Two identical sides make up the front fork of a classroom bicycle robot, so 400 are needed a year. Take the point where the steering axis meets the floor as datum, with u rearward and w up the axis: a 2 mm axle crosses at u -2.6, w 29.9 and must slide out by hand, with a 7 mm collar against the outer face and a 10 mm wheel hub beside the inner one. A 4 mm crown lies at w 63 to 67, with a tab 12 mm wide centred on the axis and as long as the side is thick, 4 mm. In a fall the axle may push one side outward with 5 N.

The sideways push decides the top of this piece. At the crown's underside it makes 5 × 33.1 = 166 N mm. Beside the notch for the crown's tab, 12.1 mm of wood is left, so the stress is 166/(12.1 × 4²/6) = 5 MPa. That is modest for 4 mm plywood, and it is why the top spreads to 24 mm.

Downward the cheek tapers to a round end of 5 mm radius about the axle. Its 10 mm width backs the whole collar and matches the hub. The axle hole is 2.05 mm, a slip fit, so the pin slides out by hand once the set screw of one collar is loosened with a 1.5 mm hex key.

The notch is open at the top and 12.2 mm wide, so the crown's tab lies in it flush with the upper edge and is glued there. Both sides stand the same way round, so one laser-cut shape serves left and right.

CAD program (CadQuery, mm):

```python
"""Fork cheek."""

import math
import cadquery as cq

WHEEL_R = 30
RAKE = 5  # the steering axis runs through the front tyre's contact point
PLY = 4  # set to the measured sheet: every slot follows it
PLAY = 0.1  # a side, in every slot and mortise
EAR_HIGH = 19.5
HORN_FACE = 32.5
AXLE_HOLE_D = 2.05  # the axle slips through the cheeks, and the collars keep it there
FORK_HALF = 12.5
CROWN_TAB = 12
CHEEK_END_R = 5
AXLE_U, AXLE_W = -WHEEL_R * math.sin(math.radians(RAKE)), WHEEL_R * math.cos(math.radians(RAKE))
DECK_TOP = 80
CROWN_TOP = DECK_TOP + EAR_HIGH - HORN_FACE

front, elbow = AXLE_U - CHEEK_END_R, (FORK_HALF - 0.7, 57.7)

# the rear edge runs from the elbow to a tangent on the round end
to_elbow = (elbow[0] - AXLE_U, elbow[1] - AXLE_W)
a = math.atan2(to_elbow[1], to_elbow[0]) - math.acos(CHEEK_END_R / math.hypot(*to_elbow))
tangent = (AXLE_U + CHEEK_END_R * math.cos(a), AXLE_W + CHEEK_END_R * math.sin(a))

cheek = (
    cq.Workplane("XY")
    .moveTo(*tangent)
    .lineTo(*elbow)
    .lineTo(elbow[0], CROWN_TOP)
    .lineTo(-FORK_HALF, CROWN_TOP)
    .lineTo(-FORK_HALF, 60.3)
    .lineTo(front, 52.8)
    .lineTo(front, AXLE_W)
    .threePointArc((AXLE_U, AXLE_W - CHEEK_END_R), tangent)
    .close()
    .moveTo(AXLE_U, AXLE_W)
    .circle(AXLE_HOLE_D / 2)
    .extrude(PLY)
)

crown_slot = (
    cq.Workplane("XY", origin=(0, CROWN_TOP, 0))
    .rect(CROWN_TAB + 2 * PLAY, 2 * PLY)
    .extrude(PLY)
)

result = cheek.cut(crown_slot)
```
